Four upright posts, 30 x 30 mm, stand around the reader and computer on a warehouse vehicle. On each side a rail ties the front post to the rear one near the top. Customers' extra equipment, up to 6 kg, may later be fastened anywhere along it, without drilling.

Post centres are 395 mm apart, so 365 mm lie between their facing sides. Each post has an 8.2 mm cross hole, 169 mm above the deck, on the rail's centre line. An M8 screw through it reaches 13 mm past the post's inner face.

The vehicle brakes at 3.3 m/s². It works indoors, in the dry. We need 120 rails a year, and the fitters want to put them in after the equipment is on the deck.

Fastening anything anywhere without drilling calls for a slotted profile. I take 30 x 30 mm in 6063-T6, as wide as the posts, with an 8.2 mm slot along each of its four sides. Six kilograms at mid-span bend it with only 59 × 365 / 4 = 5.4 N m.

The rail is sawn to 365 mm, so its square ends bear on the posts and hold the rack square when the screws are drawn up. The profile's 6.8 mm centre bore is the right core for M8. Both ends are tapped 20 mm deep, and the screw's 13 mm never reach the bottom.

With no bracket or tenon at the ends, the rail drops in between standing posts and is screwed from outside. The bare aluminium needs no coating indoors.

The part in build123d (millimetres):

```python
"""Rack side rail, drawn on end: z runs along its length, from one post's face to the other's. On the vehicle it lies level."""

from build123d import *

PROFILE, SLOT, SLOT_LIP, SLOT_ROOM, PROFILE_CORE, PROFILE_BORE, PROFILE_TAP = 30, 8.2, 2.2, 16.5, 12, 6.8, 20  # 30 x 30, slot 8
RACK_YS = (45, 440)
UP = (0, 0, 1)
DOWN = (0, 0, -1)
BASE = (Align.CENTER, Align.CENTER, Align.MIN)
CUT = Mode.SUBTRACT


def facing(point, way):
    """A place whose z axis points that way."""
    return Location(Plane(point, z_dir=way))


def profile_section():
    face, lip, room, core = PROFILE / 2, PROFILE / 2 - SLOT_LIP, SLOT_ROOM / 2, PROFILE_CORE / 2
    half = [(core, core - 1.6), (room + 1.6, room), (lip, room), (lip, SLOT / 2), (face, SLOT / 2)]
    with BuildSketch() as section:
        RectangleRounded(PROFILE, PROFILE, 2)
        with PolarLocations(0, 4):
            Polygon(*[(x, -y) for x, y in half], *reversed(half), align=None, mode=CUT)
        Circle(PROFILE_BORE / 2, mode=CUT)
    return section.sketch


length = RACK_YS[1] - RACK_YS[0] - PROFILE

with BuildPart() as rail:
    extrude(profile_section(), amount=length)
    with Locations(facing((0, 0, 0), UP), facing((0, 0, length), DOWN)):
        Cylinder(8 / 2, PROFILE_TAP, align=BASE, mode=CUT)

result = rail.part
```
